In a carton fork, this crosspiece ties the feet of two uprights together and carries the tines. Take the middle of its underside as datum, x forward. The uprights, 50 x 20 mm, stand at y = ±140 on z = 30; long M8 screws come up through the tine plate and this piece into them at x = ±15. The tine plate, 300 mm wide and 10 mm thick, lies against z = 0 and takes two more M8 screws at (15, ±39). Under this piece it has three windows of about 38 x 43 mm, at y = 0 and ±86.5, so it does not close a hollow above it into a full box. At the back, at x = -25, two feet of the carton presser bear at y = ±38, z = 20, each with an M4 screw and about 0.2 kN. Presser and carton together push the tines down with up to 970 N, some 200 mm ahead. A fixed plate stands at x = 30. The fork counts against the robot's payload, and 300 are built a year.

Uprights, tine plate and presser feet fix the envelope at 300 x 50 x 30 mm, so the work is in taking metal out. The bar is sawn from 6061-T6 flat and milled hollow from below, where the tine plate lies.

Three pockets, 27 mm deep, leave a 3 mm top and 3 mm side walls. The mass drops from 1.2 to about 0.5 kg. Solid metal stays where screws need it: 22 mm at each end under the uprights, and two 16 mm posts at y = 31 to 47. Each post holds both an M8 thread for the tine plate and an M4 thread for a presser foot.

With the load spread between the uprights, 970 x 280 / 8 = 34,000 N mm acts on a section modulus of 1,330 mm³. That is 26 MPa in bending. The tines' lever also twists the bar; the tine plate has to share this, and it is to be tested.

CAD program (FreeCAD, mm):

```python
"""Heel bar. Its middle lies at x = -208, so the brief's datum is (-208, 0, 0) here."""

import FreeCAD as App
import Part
from FreeCAD import Vector


def grid(xs, ys):
    return [(x, y) for x in xs for y in ys]


PITCH = {3: 0.5, 4: 0.7, 5: 0.8, 6: 1, 8: 1.25, 10: 1.5, 12: 1.75, 16: 2}
CORE = {m: round(m - pitch, 1) for m, pitch in PITCH.items()}  # tap drills
CLEAR = {3: 3.4, 4: 4.5, 5: 5.5, 6: 6.6, 8: 9, 10: 11, 12: 13.5, 16: 17.5}
MOUNT_T = 6
BAR_H = 50
POCKET_WALL = 3
POCKET_R = 8
RAIL_H = 16
CARRIAGE_T = 8
CARRIAGE_TOP = -MOUNT_T - BAR_H - RAIL_H
CARRIAGE_LOW = CARRIAGE_TOP - CARRIAGE_T
UPRIGHT_X = -208
UPRIGHT_Y = 140
UPRIGHT_W = 50
UPRIGHT_T = 20
UPRIGHT_L = 260
UPRIGHT_HOLES = grid((-15, 15), (0,))
UPRIGHT_SCREWS = [(UPRIGHT_X + x, y) for x, _ in UPRIGHT_HOLES for y in (-UPRIGHT_Y, UPRIGHT_Y)]
HEEL_H = 30
FORK_W = 2 * UPRIGHT_Y + UPRIGHT_T
HEEL_X = (UPRIGHT_X - UPRIGHT_W / 2, UPRIGHT_X + UPRIGHT_W / 2)
HEEL_LOW = CARRIAGE_LOW - UPRIGHT_L - HEEL_H
HEEL_POCKETS = [(-128, -47), (-31, 31), (47, 128)]
COMB_SCREWS = grid((UPRIGHT_X + 15,), (-39, 39))
BRACKET_T = 8
BRACKET_GAP = 68
BRACKET_Y = (BRACKET_GAP + BRACKET_T) / 2
TOE_H = 20
TOE_M = 4
TOE_Z = HEEL_LOW + HEEL_H - TOE_H / 2


def bore(d, z0, z1, at):
    return [Part.makeCylinder(d / 2, abs(z1 - z0), Vector(x, y, min(z0, z1))) for x, y in at]


def block(xs, ys, zs):
    return Part.makeBox(xs[1] - xs[0], ys[1] - ys[0], zs[1] - zs[0], Vector(xs[0], ys[0], zs[0]))


def tapped(m, mouth, end, at):
    """A blind thread; the core hole runs three pitches further."""
    core_end = end + 3 * PITCH[m] * (1 if end > mouth else -1)
    return bore(m, mouth, end, at) + bore(CORE[m], end, core_end, at)


def rounded_box(xs, ys, zs, r):
    box = block(xs, ys, zs)
    upright = [e for e in box.Edges if e.BoundBox.ZLength > (zs[1] - zs[0]) / 2]
    return box.makeFillet(r, upright)


def pockets(boxes, deep):
    return [rounded_box(xs, ys, (0, deep), POCKET_R) for xs, ys in boxes]


HEEL_BOXES = grid([(HEEL_X[0] + POCKET_WALL, HEEL_X[1] - POCKET_WALL)], HEEL_POCKETS)
HEEL_BACK = App.Placement(
    Vector(HEEL_X[0], 0, TOE_Z - HEEL_LOW),
    App.Rotation(Vector(0, 1, 0), Vector(0, 0, -1), Vector(-1, 0, 0), "ZXY"),
)
TOE_SCREWS = grid((-BRACKET_Y, BRACKET_Y), (0,))

bar = block(HEEL_X, (-FORK_W / 2, FORK_W / 2), (0, HEEL_H))
cuts = pockets(HEEL_BOXES, HEEL_H - POCKET_WALL)
cuts += bore(CLEAR[8], 0, HEEL_H, UPRIGHT_SCREWS)
cuts += tapped(8, 0, 18, COMB_SCREWS)
cuts += [hole.transformed(HEEL_BACK.toMatrix()) for hole in tapped(TOE_M, 0, -11, TOE_SCREWS)]

result = bar.cut(cuts).removeSplitter()
Part.show(result)
```
